Oil drawn from the floor of a tap changer's compartment comes up a pipe and must turn outward into a passage in the cast aluminium head. This part makes the turn. Radii count from the compartment's axis, heights from the passage's axis.

- Passage: horizontal, 20 mm bore, with its mouth in the head's wall at radius 225.
- Pipe: upright at radius 198, 16 mm outside, 12 mm bore, with its top at −10.
- Ledge: from radius 208.2 outward the head has a ledge, with its top at −14.
- Room: from radius 182, where the switch is lifted past, up to +14 under the cover, and 21 mm to either side, where screw heads stand.
- It goes in from inside the compartment and must stay put without screws.
- Oil of up to 105 °C, under suction.
- Yearly need: 300.

The passage runs outward and the pipe hangs down, so the part is a small block with a spigot on one side and a socket underneath. It is milled from 6061 bar.

The spigot is 20.03 mm for the 20 mm passage and reaches 14 mm into it. This press fit replaces screws. Because block and head are both aluminium, they grow alike in hot oil and the fit stays tight. A sharp end would be 0.03 mm too big to enter the passage and would shave its wall, so the spigot's end has a chamfer 1 mm long and 0.5 mm deep. Its tip, 19.03 mm across, leads the spigot in squarely, and the 13 mm behind the chamfer grip.

A 14 mm bore runs in through the spigot and ends blind, 5 mm short of the block's back. It leaves the spigot a 3 mm wall. From below, a 16.1 mm socket takes 14 mm of the pipe, with room for adhesive, and a 12 mm hole joins the two.

The block's lower part stops at radius 207.7, so it passes the round ledge with 0.5 mm to spare in the middle and 0.1 mm at its corners, and the part above clears the ledge's top by 1 mm. The back stands at radius 186, 4 mm from the switch's path. The block is 26 mm wide, which keeps it 8 mm from the screw heads' limit.

CAD program (FreeCAD, mm):

```python
"""Suction head. The origin is where the pipe's axis meets the passage's, at radius 198; x points outward."""

import FreeCAD as App
import Part
from FreeCAD import Vector

PRESS = 0.03
HEAD_BORE = 450
SUCTION_R = 198
SUCTION_D = 16
X_AXIS = Vector(1, 0, 0)


def web(points, thickness):
    """An upright outline (x, z), as thick to either side."""
    corners = [Vector(x, -thickness / 2, z) for x, z in points]
    face = Part.Face(Part.makePolygon(corners + corners[:1]))
    return face.extrude(Vector(0, thickness, 0))


def boss(d, z0, z1):
    return Part.makeCylinder(d / 2, z1 - z0, Vector(0, 0, z0))


def make_suction_head():
    wall = HEAD_BORE / 2 - SUCTION_R
    # the block, stepped to clear the head's ledge
    head = web([(-12, -24), (9.7, -24), (9.7, -13), (wall - 0.5, -13), (wall - 0.5, 13), (-12, 13)], 26)
    edges = [e for e in head.Edges if e.BoundBox.XLength > 1 and abs(e.CenterOfMass.z + 13) > 1]
    head = head.makeFillet(4, edges)
    # the spigot, with a chamfer that leads it into the passage
    r, end = 10 + PRESS / 2, wall + 14
    spigot = Part.makeCylinder(r, end - 1, Vector(0, 0, 0), X_AXIS)
    lead_in = Part.makeCone(r, r - 0.5, 1, Vector(end - 1, 0, 0), X_AXIS)
    head = head.fuse(spigot).fuse(lead_in).removeSplitter()
    head = head.cut(boss(SUCTION_D + 0.1, -24, -10))
    head = head.cut(boss(SUCTION_D - 4, -10, 0))
    head = head.cut(Part.makeCylinder(14 / 2, wall + 21, Vector(wall + 14, 0, 0), -X_AXIS))
    return head.removeSplitter()


result = make_suction_head()
Part.show(result)
```
